Three of these gears in each wheel hub of a field robot take the motor's torque from a steel sun of 15 teeth (module 1, 20 degrees, profile shift +0.3) at 42 mm centre distance, and turn 4.6 times slower than it. Each is carried by a steel hub 19 mm long, with a keyway in its bore; its knurled middle is 20 mm across and 14 long, and noses 15 mm across stand out 2 and 3 mm at its ends; a tooth must stand on the keyway's line so that all three share the load, and a 4 mm assembly pin passes 21.5 mm from the axis, 105 degrees on from that line. The peak force on a tooth is 231 N, the sun reaches 3,400 rpm, the gears run in warm gear oil that may be damp, the room for the teeth is 74 mm across and 16.5 long, with the hub's noses reaching past its ends to the bearings, and 1,800 are needed a year.

A ratio of 4.6 on 15 teeth asks for 69, and a profile shift of -0.3 keeps the 42 mm centre distance. With a face of 14 mm the peak load bends a tooth with about 231 / (14 × 0.4) = 41 MPa, which glass-filled nylon can bear, so steel isn't needed here.

The wheel is moulded round its hub, whose knurl keeps it from turning. Moulded teeth shrink unevenly, so they are hobbed afterwards, on an arbor that finds the keyway. They are cut for 0.2 mm of backlash, as nylon swells when warm and damp.

Pockets 5 mm deep on both sides leave a 4 mm web, a 3 mm wall round the hub and 3 mm under the teeth. Such even walls cool evenly in the mould. The pockets' sides slope, so that the wheel leaves the tool, and the pin's hole goes through the web.

The part in build123d (millimetres):

```python
"""Planet wheel. A keyed pin in the mould times teeth and timing hole from the hub's keyway, and so does the hob's arbor."""

import math
from build123d import *

MODULE, SHIFT, RING_ADDENDUM = 1, 0.3, 0.8
BACKLASH, NYLON_BACKLASH = 0.08, 0.2  # the nylon wheels swell when they are warm and damp
WHEEL_TEETH = 69
WHEEL_Z = 4
WHEEL_FACE = 14
WHEEL_WEB = 4
WHEEL_HUB = 26
WHEEL_RIM = 60
INSERT_D = 20
TIMING_HOLE, TIMING_R, TIMING_TURN = 4, 21.5, 105  # from a planet's axis
DOWN = (Align.CENTER, Align.CENTER, Align.MAX)


def sin(a):
    return math.sin(math.radians(a))


def cos(a):
    return math.cos(math.radians(a))


def tan(a):
    return math.tan(math.radians(a))


def polar(r, a):
    return r * cos(a), r * sin(a)


def outline(points, plane=Plane.XY):
    """A sketch of a polygon; a third number rounds that corner."""
    area = sum(a[0] * b[1] - b[0] * a[1] for a, b in zip(points, points[1:] + points[:1]))
    with BuildSketch(plane) as sketch:
        Polygon(*[p[:2] for p in (points if area > 0 else points[::-1])], align=None)
        for p in points:
            if len(p) > 2:
                fillet(sketch.vertices().sort_by_distance((p[0], p[1], 0))[0], p[2])
    return sketch.sketch


def turned(profile, mode=Mode.ADD):
    """Revolves a profile of (diameter, z) about the z axis; a third number rounds that corner."""
    revolve(outline([(d / 2, *rest) for d, *rest in profile], Plane.XZ), Axis.Z, mode=mode)


def holes(places, d, depth):
    """Plain holes, from each place against its z."""
    with Locations(*places):
        Cylinder(d / 2, depth, align=DOWN, mode=Mode.SUBTRACT)


def level(points, z):
    return [Pos(x, y, z) for x, y in points]


def tooth_flank(teeth, shift, backlash, low, high):
    """Radius and half tooth angle at three heights of a 20 degree involute."""
    base = MODULE * teeth / 2 * cos(20)
    involute = lambda r: math.tan(math.acos(base / r)) - math.acos(base / r)
    half = (math.pi / 2 + 2 * shift * tan(20) - backlash / MODULE) / teeth + involute(MODULE * teeth / 2)
    low = max(low, base + 0.05)
    return [(r, math.degrees(half - involute(r))) for r in (low, 0.55 * low + 0.45 * high, high)]


def gear(teeth, shift, z, inside=False, backlash=BACKLASH):
    """A sketch of spur teeth with one tooth on +x; inside gives the opening of a ring gear."""
    pitch = MODULE * (teeth / 2 + shift)
    root, tip = (pitch - RING_ADDENDUM, pitch + 1.25 * MODULE) if inside else (pitch - 1.25 * MODULE, pitch + MODULE)
    flank = tooth_flank(teeth, shift, -backlash if inside else backlash, root, tip)
    foot = flank[0][1] + (math.degrees(0.22 * MODULE / root) if flank[0][0] > root else 0)
    edges = []
    for k in range(teeth):
        a = k * 360 / teeth
        up, down = [[polar(r, a + side * half) for r, half in flank] for side in (-1, 1)]
        edges += [Edge.make_three_point_arc(*up), Edge.make_line(up[2], down[2]), Edge.make_three_point_arc(*down[::-1]),
                  Edge.make_line(polar(root, a + foot), polar(root, a + 360 / teeth - foot))]
        if flank[0][0] > root:
            edges += [Edge.make_line(polar(root, a - foot), up[0]), Edge.make_line(down[0], polar(root, a + foot))]
    return Pos(0, 0, z) * Face(Wire(edges))


def planet_pockets():
    """Core out both sides of a planet wheel, down to its web."""
    side = (WHEEL_FACE - WHEEL_WEB) / 2
    for z, way in ((WHEEL_Z, 1), (WHEEL_Z + WHEEL_FACE, -1)):
        turned([(WHEEL_HUB, z), (WHEEL_RIM, z), (WHEEL_RIM - 1.5, z + way * side, 1.2), (WHEEL_HUB + 1.5, z + way * side, 1.2)], Mode.SUBTRACT)
    holes(level([polar(TIMING_R, TIMING_TURN)], WHEEL_Z + WHEEL_FACE), TIMING_HOLE, WHEEL_FACE)


with BuildPart() as wheel:
    extrude(gear(WHEEL_TEETH, -SHIFT, WHEEL_Z, backlash=NYLON_BACKLASH), amount=WHEEL_FACE, dir=(0, 0, 1))
    planet_pockets()
    holes([Pos(0, 0, WHEEL_Z + WHEEL_FACE)], INSERT_D, WHEEL_FACE)

result = wheel.part
```
